A lamp house hangs off one side of a swinging column. This part joins the two. Datum: the column's axis and the part's upper face; the house's weight lies toward -x.

- Below: a flange, 127 mm across and 14 mm thick, with four M8 threads on a 108 mm circle, at 45° to the axes.
- Above: the house's flat floor, 10 mm thick, bolted down by M8 screws at x = -105 and 0, y = ±55, entering 15 mm.
- A cable passes through a 24 mm hole on the axis.
- Air holes in the floor begin at x = -134.7 and must stay open. Sockets hang below it from y = 84 outward.
- Load: 21 kg, centred 200 mm out.
- Height available: 25 mm. The part is seen, and is painted white.
- 30 a year.

The floor lies flat on this plate, so the bolts down to the flange must vanish into it. Their heads sink 9 mm, and 11 mm of metal stays beneath them: that makes the 20 mm thickness. The same 20 mm gives the floor's four M8 screws a through thread longer than the 15 mm they enter.

Toward the load the plate runs out to x = -134, just short of the air holes, to support the thin floor as far as possible. Its end face slopes back to -122 at the bottom. At the other end it stops at x = 66, just covering the flange. The width of 140 mm takes the bolts at y = ±55 and clears the sockets.

Strength is no issue. At the flange's rim the load bends it with 206 N x 0.137 m = 28 N m, or 3 MPa on a 140 x 20 mm section.

Aluminium 6061-T6 keeps the swinging mass down, and milling makes both faces true.

The part in CadQuery (millimetres):

```python
"""Head plate. The origin lies on the column's axis, in the underside; the brief's datum, the upper face, is at z = 20."""

import cadquery as cq

CLEAR = {2: 2.4, 2.5: 2.9, 3: 3.4, 4: 4.5, 5: 5.5, 6: 6.6, 8: 9}  # ISO 273 medium
HEAD_BORE = {3: 6, 4: 8, 5: 10, 6: 11, 8: 15}
SINK = {3: 3.5, 4: 4.5, 5: 5.5, 6: 6.5, 8: 9}  # a cap screw's head lies just under the face

CABLE_WAY_D = 24
HEAD_PLATE_X, HEAD_PLATE_W, HEAD_PLATE_T = (-122, 66), 140, 20
FLOOR_BOLTS = [(x, y) for x in (-105, 0) for y in (-55, 55)]

plate = (
    cq.Workplane("XZ")
    .polyline([
        (HEAD_PLATE_X[0], 0),
        (HEAD_PLATE_X[1], 0),
        (HEAD_PLATE_X[1], HEAD_PLATE_T),
        (HEAD_PLATE_X[0] - 12, HEAD_PLATE_T),
    ])
    .close()
    .extrude(HEAD_PLATE_W / 2, both=True)
    .faces(">Z")
    .workplane(origin=(0, 0, 0))
    .polarArray(108 / 2, 45, 360, 4)
    .cboreHole(CLEAR[8], HEAD_BORE[8], SINK[8])
    .pushPoints(FLOOR_BOLTS)
    .hole(8)
    .pushPoints([(0, 0)])
    .hole(CABLE_WAY_D)
)

result = plate
```
